We need the belly and both ends of a sealed robot hull, 150 a year. Datum: wheel axle height, mid-length, centre line.

Two 9.53 mm side plates stand inside it, outer faces 266 mm apart. They take M4 screws at x = 0, ±140 and ±280 in the floor and one at each lower end corner, plus 5 mm dowels at x = ±180. A deck's gasket lies on top at z = 42. M3 screws hold the deck at x = ±338: at y = 0 and ±64 into this piece, at y = ±128.2 through it into the side plates.

On the front, centred at z = 1, a panel takes M4 screws at (±40, 0) and (±116, ±23). Lamp stems of 8 mm pass at y = ±88. An M22 x 1 camera sits in the middle of each end.

Gearboxes inside reach down to z = -74. The tracks alongside sweep 87.5 mm radius about x = ±301, and the hull must not meet a step before they do. The 100 kg robot may rest on a stair edge.

One bent sheet gives floor and ends without a welded seam to leak. I use 5052-H32, 3.42 mm thick, which takes a 5 mm inside radius. The blank is laser-cut, given six bends, and drilled in a jig afterwards, so bending errors do not move the holes.

The floor's outer face is at -78, so its inner face at -74.6 just clears the gearboxes. A square lower corner at x = 352 would lie 93 mm from the axle, outside the tracks' 87.5 mm sweep, and would strike steps first. A 42 mm bevel brings the corners within 79 mm.

The top flanges turn 28 mm inward and give the deck's gasket a flat seat across each end. The sheet is thick enough for three turns of the cameras' M22 x 1 thread. A stair edge across the belly bears mainly on the side plates, so the sheet between them takes local knocks.

The part in CadQuery (millimetres):

```python
"""Hull pan."""

import math
import cadquery as cq

HULL_END, HULL_HALF, HULL_TOP, HULL_FLOOR, HULL_CHAMFER = 352, 133, 42, -78, 42
PAN_T, PAN_R, PAN_LIP = 3.42, 5, 324  # sheet, inside bend radius, edge of the top flanges
SIDE_T = 9.53
SEAM_Y = HULL_HALF - SIDE_T / 2
FLOOR_SCREWS_X, FLOOR_DOWELS_X = (-280, -140, 0, 140, 280), (-180, 180)
LIP_SCREW_X = 338
LIP_SCREWS_Y = (-64, 0, 64)
PANEL_Z = 1
PANEL_SCREWS = [(side * 40, 0) for side in (1, -1)]
PANEL_CORNER_SCREWS = [(side * 116, z) for side in (1, -1) for z in (-23, 23)]  # flush and painted
LAMP_Y = 88
LAMP_STEM = 8
CAMERA_THREAD = 22
CLEARANCE = {3: 3.4, 4: 4.5, 5: 5.5, 6: 6.6, 8: 9}  # ISO 273, medium
DOWEL_D = 5


def hull_body(inset=0):
    """The hull from the side, `inset` inside its skin, across the full width."""
    end, top, floor = HULL_END - inset, HULL_TOP - inset, HULL_FLOOR + inset
    knee = HULL_CHAMFER - inset * (1 - math.tan(math.radians(22.5)))
    half = [(end - knee, floor), (end, floor + knee), (end, top)]
    return (
        cq.Workplane("XZ")
        .polyline(half + [(-x, z) for x, z in reversed(half)])
        .close()
        .extrude(HULL_HALF, both=True)
        .edges("|Y")
        .fillet(PAN_R + PAN_T - inset)
    )


LIP_SCREWS = [(end * LIP_SCREW_X, y) for end in (1, -1) for y in LIP_SCREWS_Y]
LIP_CORNERS = [(end * LIP_SCREW_X, side * SEAM_Y) for end in (1, -1) for side in (1, -1)]  # these screws draw the flanges down onto the sides
FLOOR_SCREWS = [(x, side * SEAM_Y) for x in FLOOR_SCREWS_X for side in (1, -1)]
FLOOR_DOWELS = [(x, side * SEAM_Y) for x in FLOOR_DOWELS_X for side in (1, -1)]

# each plane lies on the skin and faces out
bottom = cq.Workplane(cq.Plane((0, 0, HULL_FLOOR), (1, 0, 0), (0, 0, -1)))
top = cq.Workplane("XY", origin=(0, 0, HULL_TOP))
front = cq.Workplane("YZ", origin=(HULL_END, 0, PANEL_Z))
rear = cq.Workplane(cq.Plane((-HULL_END, 0, PANEL_Z), (0, 1, 0), (-1, 0, 0)))

pan = (
    hull_body()
    .cut(hull_body(PAN_T))
    .cut(cq.Workplane("XY", origin=(0, 0, HULL_TOP)).box(2 * PAN_LIP, 2 * HULL_HALF, 4 * PAN_T))
)

# The screws through floor and chamfers into the sides
pan = pan.copyWorkplane(bottom).pushPoints(FLOOR_SCREWS).hole(CLEARANCE[4], PAN_T)
for end in (1, -1):
    middle = (end * (HULL_END - HULL_CHAMFER / 2), 0, HULL_FLOOR + HULL_CHAMFER / 2)
    chamfer = cq.Workplane(cq.Plane(middle, (0, 1, 0), (end, 0, -1)))
    pan = pan.copyWorkplane(chamfer).pushPoints([(SEAM_Y, 0), (-SEAM_Y, 0)]).hole(CLEARANCE[4], PAN_T)

pan = pan.copyWorkplane(bottom).pushPoints(FLOOR_DOWELS).cskHole(DOWEL_D - 0.01, DOWEL_D + 0.6, 90, PAN_T)

pan = pan.copyWorkplane(top).pushPoints(LIP_CORNERS).hole(CLEARANCE[3], PAN_T)
pan = pan.copyWorkplane(top).pushPoints(LIP_SCREWS).hole(3, PAN_T)

pan = pan.copyWorkplane(front).pushPoints(PANEL_SCREWS + PANEL_CORNER_SCREWS).hole(4, PAN_T)
pan = pan.copyWorkplane(front).pushPoints([(LAMP_Y, 0), (-LAMP_Y, 0)]).hole(LAMP_STEM + 0.5, PAN_T)
for face in (front, rear):
    pan = pan.copyWorkplane(face).pushPoints([(0, 0)]).hole(CAMERA_THREAD, PAN_T)

result = pan
```
